Design the lowest note of a twelve-note instrument: F sharp 4, 370 Hz. A 5.5 g pebble flies up and hits it from below, near its middle, at low speed. It must ring freely.

- Number: one a year.
- Place: it lies flat along a radius, its middle 160 mm from the instrument's centre. Other notes lie beside it at 30° to either side. This leaves room for 210 mm of length and 36 mm of width.
- Support: two elastic cords, 3 mm thick. Each rises from the plate below at 22 mm on both sides of the middle line and passes over the part. Where they stand along its length is yours to choose.
- The pebble arrives through a 34 mm hole under the middle, which the part should nearly cover.
- Indoors. Final tuning by hand is acceptable.

A free bar of aluminium rings well and can be cut by laser, then tumbled to take off the burr. Its pitch is 5190 × thickness / length², in metres. With 3 mm sheet, 370 Hz gives √(5190 × 0.003 / 370) = 0.2051 m, so the bar is 205.1 mm long and fits the 210 mm. At 4 mm it would need 237 mm, more than there is room for.

The cords must hold it where it doesn't move. For the first bending mode that is 22.4% of the length from each end, or 56.6 mm either side of the middle. There a pair of 3.2 mm holes lies 6 mm off the middle line, so each cord comes up through one and goes down through the other. The bar is 30 mm wide, which covers most of the 34 mm hole. The corners have a 1 mm radius. The holes and the sheet's tolerance shift the pitch a little, so it is ground to the note by hand.

The part in build123d (millimetres):

```python
"""Key F4 sharp. A tuned bar, with a pair of cord holes at each node."""

import math
from build123d import *

SIDES = (-1, 1)  # left, right
KEY_W = 30
KEY_T = 3
KEY_CORNER = 1
NODE = 0.224
BAR_CONSTANT = 5190  # free aluminium bar: hertz = constant x thickness / length squared, in metres; a key is then ground by hand to its pitch
NOTES = {"F4 sharp": -3, "A4": 0, "D5": 5, "A5": 12, "F5 sharp": 9, "C5 sharp": 4, "G4 sharp": -1, "B4": 2, "E5": 7, "G5 sharp": 11, "B5": 14, "C6 sharp": 16}
KEY_L = {note: round(math.sqrt(BAR_CONSTANT * KEY_T * 1000 / (440 * 2 ** (step / 12))), 1) for note, step in NOTES.items()}
KEY_HOLE = 3.2
KEY_HOLE_Y = 6


def node_offsets(note):
    return [side * KEY_L[note] * (0.5 - NODE) for side in SIDES]


note = "F4 sharp"

with BuildPart() as key:
    with BuildSketch():
        RectangleRounded(KEY_L[note], KEY_W, KEY_CORNER)
        with Locations(*[(x, side * KEY_HOLE_Y) for x in node_offsets(note) for side in SIDES]):
            Circle(KEY_HOLE / 2, mode=Mode.SUBTRACT)
    extrude(amount=KEY_T)

result = key.part
```
